Four microswitches stand in a stack beside the cams of a 230 V valve actuator; this part carries them on an earthed aluminium deck, keeps their bare tags away from it, and lets the stack be set nearer to the cams or further off. Measured from the midpoint between the stack's two M2 screws, which are 9.5 mm apart and reach 3.9 mm below the lowest switch, the deck has an M3 thread 16.5 mm to each side and 2 mm away from the cams, for screws with 7 mm washers; the tags reach 9.3 mm away from the cams, and there is room for 21 mm to each side and, at any setting, 8.3 mm towards the cams. Each switch has a 16 mm lever that trips at 7.5 degrees and may go to 10.5, the air is at -20 to 50 °C, and 3,000 are needed a year.

The levers decide how this plate is held. Between trip and stop they have 3 degrees, so from the middle the stack may be off by only 16 mm × 0.026 = 0.4 mm either way. Fixed holes would leave that to the tolerances of switches, cams and deck. Two slots, 3.4 mm wide and 5.4 mm long, therefore let the plate slide (5.4 − 3) / 2 = 1.2 mm each way towards the cams before its M3 screws are tightened.

I mill it from 5 mm phenolic laminate, which insulates, takes a thread and creeps little under a screw. The switch screws go 3.9 mm into M2 threads in the plate and end 1.1 mm above the deck.

The plate is 41 × 18 mm. Its length leaves 0.5 mm beyond the washers. Its width is set 2 mm back from the cams, so that it reaches 11 mm behind the screws, 1.7 mm past the tags. In front it reaches 7 mm, or 8.2 mm when slid fully forward, 0.1 mm inside the 8.3 mm available.

The model, in CadQuery:

```python
"""Insulator. It carries the switches, and slides toward the cams until the lobes press them midway between trip and stop."""

import cadquery as cq

CLEAR = {2: 2.4, 3: 3.4, 4: 4.5, 5: 5.5, 6: 6.6, 8: 9}
INSULATOR_T = 5
INSULATOR_SLOTS = [(-16.5, -2), (16.5, -2)]
SLOT_PLAY = 2
INSULATOR_W, INSULATOR_L, INSULATOR_R = 41, 18, 2
SWITCH_HOLES = [(-4.75, 0), (4.75, 0)]


pad = (
    cq.Workplane("XY", origin=(0, INSULATOR_SLOTS[0][1], 0))
    .box(INSULATOR_W, INSULATOR_L, INSULATOR_T, centered=(True, True, False))
    .edges("|Z")
    .fillet(INSULATOR_R)
    .faces(">Z")
    .workplane(origin=(0, 0, 0))
    .pushPoints(INSULATOR_SLOTS)
    .slot2D(SLOT_PLAY + CLEAR[3], CLEAR[3], 90)
    .cutThruAll()
    .faces(">Z")
    .workplane(origin=(0, 0, 0))
    .pushPoints(SWITCH_HOLES)
    .hole(2)
)

result = pad
```
